A one-way roller in a toy's foot needs a catch that drops into its teeth without a spring. The catch turns on a fixed 2 mm steel pin held at both ends, in a space 16.2 mm wide. From the pin's axis, the roller's axis lies 13 mm forward and 8.5 mm down. The roller carries a ratchet with 23 teeth, 15 mm across and 0.9 mm deep, whose radial faces push rearward when it locks; it fills the last 3.6 mm of a 15.6 mm long roller. Overhead, a fixed roof 4.2 mm above the pin's axis ends 7 mm forward of it, and it must stop the catch before it can flip over. The locking force reaches 16 N. The foot stays upright in use, on household floors. Make 200,000 a year.

With no spring, weight has to close the catch, and the locking force should then pull it deeper. The blade reaches forward over the ratchet, with its nose 11.4 mm ahead of the pin and 1.9 mm below it. From there a push square to the tooth's radial face passes about 4 mm from the pin, on the side that turns the nose down into the gap. To take the push that way, the nose's front face leans about 15° to the rear, with its upper end 0.4 mm behind the nose. The tooth's face leans 12° to the rear, and about 14° once it has turned back against the nose. On a front face that leaned 2° forward, the tooth's tip alone would touch, and the push would pass only 0.8 to 1.5 mm from the pin. Friction of 0.14 cancels that, and dry acetal on acetal has about 0.2 or more, so a shallow catch would stay shallow. With the rearward lean it takes friction of about 0.3 to hold a shallow catch where it is, so at 0.2 the nose goes deeper. Dry acetal can reach 0.3 too, and then a shallow catch still stays shallow, though the push doesn't lift it out. The blade runs on 2 mm past the nose, which adds closing weight.

Acetal suits a part that clicks on teeth and turns dry on steel. The nose engages about 0.7 mm over a 3 mm width, so 16 N gives some 7 MPa once its front face lies flat on the tooth. In a shallow catch the nose's edge bears alone and is pressed harder, until the nose is drawn down.

The blade sits at one end of the pin, so I make the hub the full 15.6 mm long to keep it from cocking. The hub is 4.6 mm across at its thin end, with a 2.12 mm bore.

A passing tooth lifts the blade 4°. Its sloping back meets the roof at 10°.

The model, in FreeCAD:

```python
"""Pawl. About its pin: x to the rear, y up, z along the pin toward the ratchet's end."""

import math
import FreeCAD as App
import Part
from FreeCAD import Vector

DRAFT, BORE_DRAFT = 0.8, 0.6
LEFT, RIGHT = -1, 1
SIDES = (LEFT, RIGHT)
ROLLER_W = 15.6
PIN_D = 2
RATCHET_D = 15
RATCHET_W = 3.6
RATCHET_TEETH = 23
RATCHET_DEEP = 0.9
PAWL_AT = (13, 8.5)  # the pin, to the rear of the roller's axis and above it
BEARING = 0.12
Z = Vector(0, 0, 1)


def sin(degrees):
    return math.sin(math.radians(degrees))


def cos(degrees):
    return math.cos(math.radians(degrees))


def tan(degrees):
    return math.tan(math.radians(degrees))


def post(at, way, d, length, draft=DRAFT):
    """A round post or core pin, d across where it starts, that widens along its way by the draft."""
    return Part.makeCone(d / 2, d / 2 + length * tan(draft), length, Vector(*at), way)


def bore(d, z0, z1):
    """A bearing's bore along z, cored from both ends; d across where the pins meet."""
    return [post((0, 0, (z0 + z1) / 2), Z * way, d, (z1 - z0) / 2 + 1, BORE_DRAFT) for way in SIDES]


r = RATCHET_D / 2 - RATCHET_DEEP + 0.12
tooth = 5 * 360 / RATCHET_TEETH
tip = Vector(-PAWL_AT[0], -PAWL_AT[1], 0) + Vector(cos(tooth), sin(tooth), 0) * r + Vector(0.22, 0, 0)

points = [(0, 2), (-12.5, 3.5), (-13.5, 2.5), (-13.5, 0), (tip.x + 0.4, -0.4), (tip.x, tip.y), (tip.x + 0.5, tip.y + 0.05), (-8.5, -1.2), (0, -2)]  # the nose's front face leans to the rear, like the tooth that locks on it
z = ROLLER_W - RATCHET_W + 0.6
profile = Part.makePolygon([Vector(x, y, z) for x, y in points + points[:1]])
pawl = Part.Face(profile).extrude(Z * (RATCHET_W - 0.6))
pawl = pawl.fuse(post((0, 0, 0), Z, 4.6, ROLLER_W)).removeSplitter()
for pin in bore(PIN_D + BEARING, 0, ROLLER_W):
    pawl = pawl.cut(pin)

result = pawl.removeSplitter()
Part.show(result)
```
